Housing of a three-jaw air gripper. Heights from the base; jaws at 90°, 210°, 330°; ports face 270°.

- Flange: M5 from above or M6 from below, radius 28, at 30°, 150°, 270°; 4 mm dowels at 0°, 180°.
- Jaws: foot 17 × 9, sole at 27, neck 10; ends at radius 35, travel 6. Each bears 50 N m about its travel.
- Wedge: arms 10 wide, radius 14.2, underside at 25.5, rising 8.2; rod 11.94, seal 12 × 1.5.
- Piston: 803 N at 0.6 MPa, seal 39 × 2. Its 20 mm dish, floor at 9.4, stops on the body after 8.2.
- Cover: M46 × 0.75, shoulder at 4, spigot 43.7.
- Top plate at 42: three M3, radius 12, between jaws.
- M8 sensors upright at radius 31.8; holder bolts M3, 12.6 apart, height 8. Two 4 mm switches.
- Sensor targets in the jaws, 6 wide below the sole: tongue down to 26.7 from radius 22.5 outward, cam down to 25 from radius 24.8, jaws closed.
- Air 0.8 MPa: M5 side ports, M5 base ports at (±9, −25), clean-air inlet.
- At most 300 g; 1,000 a year.

The mass limit rules out steel, so the body is 6061-T6, turned and milled from bar and hard anodised so that the jaws can slide directly in it.

803 N at 0.6 MPa needs 1,339 mm², hence a 43 mm bore round the 12 mm rod. The rod's guide is a 19 mm boss hanging to height 17.6. It enters the piston's dish and stops it after 8.2 mm. A 43.8 mm mouth below the bore lets the piston seal pass the opening airway.

Three T-slots start at height 27. Between them the top is scalloped down to ledges at 32, which saves mass and lets the M5 screws in from above. The arms left are 30 mm wide, with 6.5 mm of wall beside each slot: about 140 MPa under 50 N m.

Stepped channels under the slots take the sensors, and the switch grooves open at the base. Side and base ports meet inside. The lower side port passes the front M6 with only 0.5 mm between threads.

CAD program (CadQuery, mm):

```python
"""Body."""

from math import cos, hypot, radians, sin, sqrt, tan
import cadquery as cq

JAW_ANGLES = (210, 330, 90)
FLAT_ANGLES = (270, 30, 150)
SWITCH_ANGLE = FLAT_ANGLES[1]
EDGE, FINE_EDGE = 0.3, 0.15
DRILL_POINT = 140
PITCH = {2.5: 0.45, 3: 0.5, 4: 0.7, 5: 0.8, 6: 1}
BODY_D, BODY_H = 74, 42
JAW_FACE_R, FLAT_R = 35, 33
ARM_W, LEDGE_Z = 30, 32
SCALLOP_R, SCALLOP_FOOT_R, SCALLOP_TOP_R = 25, 2, 1.5
LABEL_L = 13
LABEL_W = 7
LABEL_Z = 19.5
LABEL_GAP, LABEL_DEPTH = 0.2, 0.2
MOUNT_R, MOUNT_SINK_D = 28, 9
MOUNT_D, MOUNT_SINK_L, MOUNT_M, MOUNT_THREAD_L = 5.1, 5.1, 6, 10
DOWEL_D, DOWEL_L = 4, 8  # H7
DOWEL_DRILL_D, DOWEL_DRILL_L = 3.8, 9
SLOT_Z, FOOT_W, FOOT_H = 27, 17, 9
NECK_SLOT_W = 10.4
MOUTH_EDGE = 0.4
HOOK_TIP_R = 14.2
CHAMBER_Z, CHAMBER_D = 25.2, 15
ROD_D = 12
GUIDE_Z, GUIDE_BOSS_D = 17.6, 19
BORE_D, BORE_TOP_Z = 43, 21.6
MOUTH_D, BORE_LEAD_Z, BORE_LEAD_L = 43.8, 8.7, 1.5
MOUTH_LEAD_D, MOUTH_LEAD_L = 44.5, 1  # for the cover's O-ring, 44.2 across
GALLERY_D, GALLERY_Z, GALLERY_ROOT_R = 42, 23.4, 0.5
ROD_GROOVE = (14.6, 19.2, 2)
COVER_M = 46
COVER_SEAT_Z = 4
RELIEF_D, RELIEF_W = 46.2, 1.2
PORT_M = 5
PORT_THREAD_L, PORT_L = 5.5, 9
OPEN_PORT, CLOSE_PORT, PURGE_PORT = (-6, 5), (6, 11.5), (-9, 27)
BASE_PORT_X, BASE_PORT_Y, BASE_PORT_THREAD_L = 9, -25, 5.5  # for hoseless supply
OPEN_RISER_Z, CLOSE_RISER_Z, RISER_D, RISER_TOP_Z = 11, 13.5, 3, 27.5
PURGE_L, AIRWAY_D = 24, 2.4
AIRWAYS = ((-1, 7.5, 20), (1, 22.8, 35))  # side, height at the bore's wall, rise
SENSOR_D, SENSOR_R = 8, 31.8
CHANNELS = ((11, 0, 5), (SENSOR_D + 0.1, 5, 16), (10, 16, SLOT_Z))
WAY_W, WAYS = 8, ((21, 0.6), (27, 2.4))  # end centre and depth under the tongue and the cam; the first vents the wedge's chamber
GROOVE_OFFSET, GROOVE_R, GROOVE_D, GROOVE_L = 8.5, 25.5, 4.2, 29  # open at the base only
GROOVE_MOUTH, GROOVE_SLIT = (6, 28.5, 31, 2), (3, 26.5, 28.5, 1.25)  # width, floor radius, end, corner radius
SCREW_M = 3
PLATE_SCREW_R = 12
PLATE_HOLE_D = 4.8
PLATE_THREAD_L = 6.2
HOLDER_Z = 8
HOLDER_PITCH = 12.6
HOLDER_THREAD_L = 7


def polar(angle, r, z=0, across=0):
    """The point at r along the direction angle, and across to its left."""
    c, s = cos(radians(angle)), sin(radians(angle))
    return (r * c - across * s, r * s + across * c, z)


def facing(angle, r, z, across=0):
    """A place on the body's side: its z points outward, its y up."""
    return cq.Plane(polar(angle, r, z, across), polar(angle + 90, 1), polar(angle, 1))


def beneath(x, y):
    """A place on the body's base: its z points down."""
    return cq.Plane((x, y, 0), (1, 0, 0), (0, 0, -1))


def placed(tool, places):
    """Copies of a tool at planes or points."""
    return cq.Workplane().newObject([tool.val().moved(cq.Location(place)) for place in places])


def mirrored(half):
    """A whole outline from its right half, listed upward."""
    return [*half, *[(-x, y) for x, y in reversed(half)]]


def drill_depth(m, thread_l):
    return round(thread_l + 1.7 * PITCH[m], 1)


def drill_cone(d):
    return d / 2 / tan(radians(DRILL_POINT / 2))


def airway(side, z, rise):
    """Place and length of a drilling from the bore to a base port's riser."""
    reach = hypot(BASE_PORT_X, BASE_PORT_Y)
    out = cq.Vector(side * BASE_PORT_X, BASE_PORT_Y, 0).normalized()
    way = out * cos(radians(rise)) + cq.Vector(0, 0, sin(radians(rise)))
    mouth = out * (BORE_D / 2) + cq.Vector(0, 0, z)
    place = cq.Plane(mouth - way * AIRWAY_D, out.cross(cq.Vector(0, 0, 1)), way * -1)
    return place, (reach - BORE_D / 2) / cos(radians(rise))


def turned(profile):
    """A solid of revolution about z, from (radius, height) corners."""
    return cq.Workplane("XZ").polyline(profile).close().revolve(360, (0, 0, 0), (0, 1, 0))


def drilled(d, depth, edge=0):
    """What a drill takes out below z = 0."""
    mouth = [(d / 2 + edge, 0), (d / 2, -edge)] if edge else [(d / 2, 0)]
    return turned([(0, 0), *mouth, (d / 2, -depth), (0, -depth - drill_cone(d))])


def tapped(m, thread_l, depth=None, edge=EDGE):
    """What drill, countersink and tap take out below z = 0."""
    core, depth = m - PITCH[m], depth or drill_depth(m, thread_l)
    return turned([(0, 0), (m / 2 + edge, 0), (m / 2, -edge), (m / 2, -thread_l), (core / 2, -thread_l),
                   (core / 2, -depth), (0, -depth - drill_cone(core))])


def groove(face_d, floor_d, z, width):
    """The corners of a seal's groove, upward."""
    return [(face_d / 2, z), (floor_d / 2, z), (floor_d / 2, z + width), (face_d / 2, z + width)]


def cylinder_wall():
    """The corners of the cylinder's wall, from the cover's seat upward."""
    return [(MOUTH_LEAD_D / 2, COVER_SEAT_Z), (MOUTH_D / 2, COVER_SEAT_Z + MOUTH_LEAD_L), (MOUTH_D / 2, BORE_LEAD_Z),
            (BORE_D / 2, BORE_LEAD_Z + BORE_LEAD_L), (BORE_D / 2, BORE_TOP_Z)]


def spoke(angle, width, z, height, start, end=BODY_D):
    """A round-ended slot along a jaw, between the centres start and end."""
    return (cq.Workplane(cq.Plane((0, 0, z), polar(angle, 1), (0, 0, 1)))
            .center((start + end) / 2, 0).slot2D(end - start + width, width).extrude(height))


def mouth_outline():
    """Right half of the opening in a jaw face: sensor channel, T-slot and neck."""
    channel = [(w / 2, z) for w, *heights in CHANNELS for z in heights]
    roof = SLOT_Z + FOOT_H
    return [*channel, (FOOT_W / 2, SLOT_Z), (FOOT_W / 2, roof), (NECK_SLOT_W / 2, roof), (NECK_SLOT_W / 2, BODY_H)]


def mouth_section(angle, step):
    """The opening's outline, widened by step, at its depth in the lead-in."""
    return (cq.Workplane(facing(angle, JAW_FACE_R - MOUTH_EDGE + step, 0))
            .polyline(mirrored(mouth_outline())).close().offset2D(step, "intersection").val())


def three_sided(r, corner_angles):
    """A triangular prism with its sides at r and its corners along the given directions."""
    return cq.Workplane().polyline([polar(a, 2 * r) for a in corner_angles]).close().extrude(BODY_H)


def body_prism():
    """The round with its six flats."""
    return (cq.Workplane(cq.Plane((0, 0, 0), polar(FLAT_ANGLES[0], 1), (0, 0, 1)))
            .circle(BODY_D / 2).extrude(BODY_H)
            .intersect(three_sided(JAW_FACE_R, FLAT_ANGLES))
            .intersect(three_sided(FLAT_R, JAW_ANGLES))
            .faces("<Z or >Z").edges().chamfer(EDGE))


def three_arms(length, width, root_r):
    """A Y with one arm along each jaw, on the ledge."""
    corners = []
    for a in JAW_ANGLES:
        corners += [polar(a, length, 0, -width / 2), polar(a, length, 0, width / 2), polar(a + 60, width / sqrt(3))]
    return (cq.Workplane("XY", origin=(0, 0, LEDGE_Z)).polyline(corners).close().extrude(BODY_H - LEDGE_Z)
            .edges("|Z").filter(lambda e: hypot(e.Center().x, e.Center().y) < width).fillet(root_r))


def body_skin():
    """The round with its six flats, under a Y-shaped top."""
    reach = BODY_D - 1
    foot = cq.selectors.BoxSelector((-reach, -reach, LEDGE_Z - 1), (reach, reach, LEDGE_Z + 1), boundingbox=True)
    skin = (cq.Workplane().circle(BODY_D).extrude(LEDGE_Z)
            .union(three_arms(JAW_FACE_R + ARM_W / 2, ARM_W, SCALLOP_R))
            .edges(foot).fillet(SCALLOP_FOOT_R)
            .faces(">Z").edges().fillet(SCALLOP_TOP_R)
            .intersect(body_prism()))
    bevel = cq.Workplane().box(BODY_D / 2, EDGE * sqrt(2), EDGE * sqrt(2)).rotate((0, 0, 0), (1, 0, 0), 45)
    return skin.cut(placed(bevel, [facing(a, FLAT_R, LEDGE_Z) for a in FLAT_ANGLES]))


front = FLAT_ANGLES[0]
body = body_skin()

# Cover thread, bore and rod guide
relief_z = COVER_SEAT_Z - RELIEF_W
body = body.cut(turned([
    (0, 0), (COVER_M / 2, 0), (COVER_M / 2, relief_z), (RELIEF_D / 2, relief_z), (RELIEF_D / 2, COVER_SEAT_Z),
    *cylinder_wall(), (GALLERY_D / 2, BORE_TOP_Z), (GALLERY_D / 2, GALLERY_Z), (GUIDE_BOSS_D / 2, GALLERY_Z),
    (GUIDE_BOSS_D / 2, GUIDE_Z), (ROD_D / 2 + EDGE, GUIDE_Z), (ROD_D / 2, GUIDE_Z + EDGE),
    *groove(ROD_D, *ROD_GROOVE), (ROD_D / 2, CHAMBER_Z - EDGE), (ROD_D / 2 + EDGE, CHAMBER_Z),
    (CHAMBER_D / 2, CHAMBER_Z), (CHAMBER_D / 2, BODY_H), (0, BODY_H)]))
gallery_roots = cq.selectors.BoxSelector((-BORE_D, -BORE_D, GALLERY_Z - EDGE), (BORE_D, BORE_D, GALLERY_Z + EDGE),
                                         boundingbox=True)
body = body.edges(gallery_roots).fillet(GALLERY_ROOT_R)

# T-slots and the wedge's chamber
t_slot = mirrored([*mouth_outline()[-4:-1], (NECK_SLOT_W / 2, BODY_H - EDGE), (NECK_SLOT_W / 2 + EDGE, BODY_H)])
for a in JAW_ANGLES:
    body = body.cut(cq.Workplane(facing(a, 0, 0)).polyline(t_slot).close().extrude(BODY_D / 2))
for a in JAW_ANGLES:
    body = body.cut(spoke(a, NECK_SLOT_W, CHAMBER_Z, SLOT_Z - CHAMBER_Z, 0, HOOK_TIP_R))

# Sensor channels, the lead-in round each mouth, and the holders' threads
for a in JAW_ANGLES:
    for width, low, high in CHANNELS:
        body = body.cut(spoke(a, width, low, high - low, SENSOR_R))
    for start, depth in WAYS:
        body = body.cut(spoke(a, WAY_W, SLOT_Z, -depth, start))
for a in JAW_ANGLES:
    lead_in = cq.Solid.makeLoft([mouth_section(a, step) for step in (MOUTH_EDGE, -MOUTH_EDGE)], True)
    body = body.cut(cq.Workplane(obj=lead_in))
body = body.cut(placed(tapped(SCREW_M, HOLDER_THREAD_L, edge=0.05),
                       [facing(a, JAW_FACE_R, HOLDER_Z, s * HOLDER_PITCH / 2) for a in JAW_ANGLES for s in (-1, 1)]))

# Mounting holes, dowel holes and the centre plate's threads
sink_z = LEDGE_Z - MOUNT_SINK_L
mount = turned([(0, 0), (MOUNT_M / 2 + EDGE, 0), (MOUNT_M / 2, EDGE), (MOUNT_M / 2, MOUNT_THREAD_L),
                (MOUNT_D / 2, MOUNT_THREAD_L), (MOUNT_D / 2, sink_z), (MOUNT_SINK_D / 2, sink_z),
                (MOUNT_SINK_D / 2, LEDGE_Z - FINE_EDGE), (MOUNT_SINK_D / 2 + FINE_EDGE, LEDGE_Z), (0, LEDGE_Z)])
body = body.cut(placed(mount, [polar(a, MOUNT_R) for a in FLAT_ANGLES]))
dowels = [beneath(s * MOUNT_R, 0) for s in (-1, 1)]
body = body.cut(placed(drilled(DOWEL_DRILL_D, DOWEL_DRILL_L, EDGE + (DOWEL_D - DOWEL_DRILL_D) / 2), dowels))
body = body.cut(placed(cq.Workplane().circle(DOWEL_D / 2).extrude(-DOWEL_L), dowels))
body = body.cut(placed(tapped(SCREW_M, PLATE_THREAD_L, edge=(PLATE_HOLE_D - SCREW_M) / 2),
                       [polar(a, PLATE_SCREW_R, BODY_H) for a in FLAT_ANGLES]))

# Side ports, purge port, base ports, and the drillings on to the bore
body = body.cut(placed(tapped(PORT_M, PORT_THREAD_L, PORT_L),
                       [facing(front, FLAT_R, z, x) for x, z in (OPEN_PORT, CLOSE_PORT, PURGE_PORT)]))
body = body.cut(placed(drilled(RISER_D, PURGE_L), [facing(front, FLAT_R, PURGE_PORT[1], PURGE_PORT[0])]))
open_base, close_base = beneath(-BASE_PORT_X, BASE_PORT_Y), beneath(BASE_PORT_X, BASE_PORT_Y)
body = body.cut(placed(tapped(PORT_M, BASE_PORT_THREAD_L, OPEN_RISER_Z, FINE_EDGE), [open_base]))
body = body.cut(placed(tapped(PORT_M, BASE_PORT_THREAD_L, CLOSE_RISER_Z, FINE_EDGE), [close_base]))
body = body.cut(placed(drilled(RISER_D, RISER_TOP_Z), [close_base]))
for place, length in (airway(*a) for a in AIRWAYS):
    body = body.cut(placed(drilled(AIRWAY_D, length + AIRWAY_D), [place]))

# Switch grooves and the label's recess
for across in (-GROOVE_OFFSET, GROOVE_OFFSET):
    x, y, _ = polar(SWITCH_ANGLE, GROOVE_R, 0, across)
    body = body.cut(placed(drilled(GROOVE_D, GROOVE_L), [beneath(x, y)]))
    for width, floor_r, end_z, corner_r in (GROOVE_MOUTH, GROOVE_SLIT):
        opening = cq.Sketch().rect(width, 2 * end_z).vertices().fillet(corner_r).reset()
        body = body.cut(cq.Workplane(facing(SWITCH_ANGLE, floor_r, 0, across))
                        .placeSketch(opening).extrude(FLAT_R - floor_r))
body = body.cut(cq.Workplane(facing(front, FLAT_R, LABEL_Z))
                .slot2D(LABEL_L + 2 * LABEL_GAP, LABEL_W + 2 * LABEL_GAP).extrude(-LABEL_DEPTH))

result = body
```
